A ball bearing, 75 x 95 x 10 mm, carries a small robot arm on its inner race. Your part holds the outer race still, one above and one below, so we need 6,000 a year.

All sizes are from the bearing's axis. The race's flat face runs from 90 to 95 mm diameter; inside that are shields. A disc of 80 mm diameter turns in the same plane as your part. Four M4 posts at 0, 90, 180 and 270° on a 99 mm circle pass through, touching the outside of the bearing, and must be kept from spreading so that they centre it. Screw heads 8 mm across or 6 mm hexagon spacers press on your part at the posts.

The arm tilts the bearing with up to 1.2 N m. Stay inside 140 mm diameter, where other screws need a driver. Keep it light and rustproof.

This is a flat clamp with little load: 1.2 N m across the 99 mm circle is about 12 N at a post. Aluminium 5052-H32 from 2 mm stock, really 1.9 mm, is ample, light and does not rust. A laser cuts it without a tool, and it is anodised black.

The bore is 89 mm. It covers the whole flat of the race, from 90 to 95 mm, and leaves 4.5 mm all round to the turning disc.

The post holes do the centring. They are ordinary 4.4 mm clearance holes, but they sit on a radius of 49.35 mm instead of 49.5 mm. Each hole's outer edge then backs its post within 0.05 mm, and the post cannot move away from the bearing. No tight hole is needed.

The outside diameter is 120 mm, which leaves 8.4 mm of metal beyond the holes.

The part in FreeCAD (millimetres):

```python
"""Fixed ring."""

import math
import FreeCAD as App
import Part
from FreeCAD import Vector

M4_HOLE = 4.4
T = 1.9  # 2 mm sheet is stocked as 1.9
DISC_D = 120
RING_BORE = 89
BEARING_D = 95
POST_R = (BEARING_D + 4) / 2
CENTRING_PLAY = 0.05  # between each M4 post and the edge of its hole that backs it


def ring_of(radius, start=0, count=4, step=90, centre=(0, 0)):
    """Points at even steps on a circle."""
    turns = [math.radians(start + k * step) for k in range(count)]
    return [Vector(centre[0] + radius * math.cos(a), centre[1] + radius * math.sin(a), 0) for a in turns]


def centring_holes(radius, d, hole, side, start=0):
    """Four holes, shifted outward (side 1) or inward, so that their edges hold the screws on their circle."""
    return ring_of(radius + side * ((hole - d) / 2 - CENTRING_PLAY), start)


POST_HOLES = centring_holes(POST_R, 4, M4_HOLE, -1)

ring = Part.makeCylinder(DISC_D / 2, T)
ring = ring.cut(Part.makeCylinder(RING_BORE / 2, T + 2, Vector(0, 0, -1)))
for p in POST_HOLES:
    ring = ring.cut(Part.makeCylinder(M4_HOLE / 2, T + 2, p - Vector(0, 0, 1)))

result = ring
Part.show(result)
```
